A hand winch has to be mounted on the rear face of a truck crane's mast, a closed steel box tube that gives no access to nuts inside.

Requirements:
- The mast is 76.2 mm square with 12 mm corner radii, so its face is flat for 52 mm.
- The winch has a flat base 3 mm thick, with three M10 × 20 screws in line along the mast, at −54, 0 and +54 mm. They are driven from the winch's side.
- The screws go into hexagon weld nuts 17 mm across flats and 8 mm high, whose collars need 12.5 mm holes.
- The rope pulls with 2.2 kN, up and toward the mast, and tips the winch with about 330 Nm.
- The winch must be replaceable; this part stays on the mast.
- Outdoor use; 1,500 a year.

The nuts need a space of their own between winch and mast, so the seat is a shallow channel, open toward the mast and welded to it along both legs. It is laser cut from 4 mm S355 and bent on the brake.

Its height follows from the screws. A 20 mm screw through a 3 mm base reaches 17 mm past the seat's outer face. At 23 mm high, the seat keeps the screw's end 6 mm off the mast.

The channel is 56 mm wide, so its legs land at the edges of the mast's flat. Between the bends 40 mm stays flat, enough for the nuts. The length of 140 mm leaves 16 mm beyond the outer holes' centres. The tipping moment pulls the lowest screw with only about 1.4 kN, so 4 mm is ample.

CAD program (OpenSCAD, mm):

```openscad
// Winch seat.

$fn = 96;

SEAT_L = 140;
SEAT_W = 56;
SEAT_H = 23;
SEAT_T = 4;
SEAT_R = 4;
WINCH_BOLTS = [-54, 0, 54];  // M10 in weld nuts, from the seat's middle
WELD_NUT_HOLE = 12.5;

eps = 0.01;

// A rectangle standing on y = 0, its two bottom corners rounded.
module round_bottom(width, height, r) {
    hull() {
        for (x = [-1, 1] * (width / 2 - r))
            translate([x, r]) circle(r);
        translate([-width / 2, r]) square([width, height - r]);
    }
}

// A U bent from plate, along X and open upward.
module channel(length, width, height, t, r) {
    rotate([90, 0, 90])
        linear_extrude(length, center = true)
            difference() {
                round_bottom(width, height, r + t);
                translate([0, t])
                    round_bottom(width - 2 * t, height - t + eps, r);
            }
}

module seat() {
    difference() {
        channel(SEAT_L, SEAT_W, SEAT_H, SEAT_T, SEAT_R);
        for (x = WINCH_BOLTS)
            translate([x, 0, -eps])
                cylinder(d = WELD_NUT_HOLE, h = SEAT_T + 2 * eps);
    }
}

seat();
```
